The deck of a small solar car carries two solar panels above the frame and must lift off after two screws. Measure x from its motor-side end, y from the centre line, and heights from the rail tops it rests on.

- Two rails, each 3 mm wide, at y = ±19.
- Two M4 standoffs, already fitted, with end faces 73 mm apart, at x = 35, 8 mm down.
- A 4 mm axle, already fitted, crosses at x = 133, 8 mm down. Two 9 mm washers on it, 77 mm apart, keep it in place sideways against the deck.
- A 16 mm wide, 3 mm thick strip lies along the centre, with M4 screws at x = 47 and 103.
- M3 panel screws at x = 47, y = ±13.5.
- Adhesive pads, 60 x 19 mm, centred at x = 93, y = ±25.
- Wheel nuts begin at y = ±53; stay within 26 mm below the rail tops.
- Loads: 100 N down at x = 47 on the strip; 20 N up or sideways on a panel.
- Outdoor sun. 3,000 a year.

A flat top with a side reaching down to each standoff is a folded sheet. The deck is laser cut from 1.5 mm ASA and bent hot, which avoids a large mould for 3,000 pieces.

It measures 140 x 76 x 22 mm. The inside width equals the 73 mm over the standoffs, so the sides are formed 2° open to pass them, and the two screws pull them square. The screw holes are 4.5 mm.

The axle is already in place, so each side has a 5 mm slot open at the bottom, with rounded corners at its mouth. The deck drops over the axle with 0.5 mm each side and never rests on it. Its sides, 76 mm over their outer faces, leave the axle's washers 1 mm of float.

Under 100 N the sheet spans 35 mm between the rails. The strip brings the load in 8 mm off centre: 50 x 9.5 = 475 N mm. If it spreads over 60 mm of length, less the screw hole, that is about 23 MPa, which a test must confirm.

The motor end has a notch, 14 x 35 mm, between the rails.

The part in build123d (millimetres):

```python
"""Deck. A sheet with its sides turned down. Its origin is the top of the notched end."""

from build123d import *

GRID = 14
STRIP_W = 16
STRIP_T = 3
FREE_HOLE = 4.5
M3_HOLE = 3.4
WHEEL_D = 52
WHEELBASE = 13 * GRID
AXLE_Z = WHEEL_D / 2
SPACER_L = 16
RAIL_PITCH = SPACER_L + STRIP_T
RAIL_OUT = RAIL_PITCH + STRIP_T / 2
CROSS_X = (-3 * GRID, 4 * GRID)
SIDE_X = 6 * GRID
STANDOFF_L = 16
DECK_L, DECK_H, DECK_BEND_R, DECK_CORNER_R = 10 * GRID, 22, 1.5, 1.5
DECK_T, DECK_SLOT = 1.5, 5  # slots in its sides drop over the free axle, so the deck lifts off after two screws
DECK_W = 2 * (RAIL_OUT + STANDOFF_L + DECK_T)
DECK_X0 = CROSS_X[1] - GRID / 2
DECK_TOP = AXLE_Z + STRIP_W / 2 + DECK_T
NOTCH_L, NOTCH_W, NOTCH_R = GRID, 2 * RAIL_PITCH - STRIP_T, 3
MODULE_X, MODULE_Y = 96, 27
TERMINAL_Y = 13.5
LINK_Y = MODULE_Y - TERMINAL_Y
STRIP_SCREW_X = 4 * GRID  # holds the lower strip to the deck
DECK_HOLE_Z = AXLE_Z - DECK_TOP
DECK_HOLE_X, DECK_SLOT_X = SIDE_X - DECK_X0, WHEELBASE - DECK_X0
DECK_STRIP_HOLES = [(MODULE_X + x - DECK_X0, 0) for x in (0, STRIP_SCREW_X)]
DECK_MODULE_HOLES = [(MODULE_X - DECK_X0, y) for y in (-LINK_Y, LINK_Y)]

with BuildPart() as deck:
    with BuildSketch(Plane.YZ) as section:
        Rectangle(DECK_W, DECK_H, align=(Align.CENTER, Align.MAX))
        fillet(section.vertices().group_by(Axis.Y)[-1], DECK_BEND_R + DECK_T)
        with Locations((0, -DECK_T - DECK_H)):
            RectangleRounded(DECK_W - 2 * DECK_T, 2 * DECK_H, DECK_BEND_R, mode=Mode.SUBTRACT)
    extrude(amount=DECK_L)
    with BuildSketch(Plane.XZ):
        with Locations((DECK_HOLE_X, DECK_HOLE_Z)):
            Circle(FREE_HOLE / 2)
        with Locations((DECK_SLOT_X, DECK_HOLE_Z - DECK_H / 2)):
            SlotCenterToCenter(DECK_H, DECK_SLOT, rotation=90)
    extrude(amount=DECK_W, both=True, mode=Mode.SUBTRACT)
    fillet(deck.edges().filter_by(Axis.Y).group_by(Axis.Z)[0], DECK_CORNER_R)
    with BuildSketch():
        RectangleRounded(2 * NOTCH_L, NOTCH_W, NOTCH_R)
    extrude(amount=-DECK_T, mode=Mode.SUBTRACT)
    with Locations(*DECK_STRIP_HOLES):
        Hole(FREE_HOLE / 2)
    with Locations(*DECK_MODULE_HOLES):
        Hole(M3_HOLE / 2)

result = deck.part
```
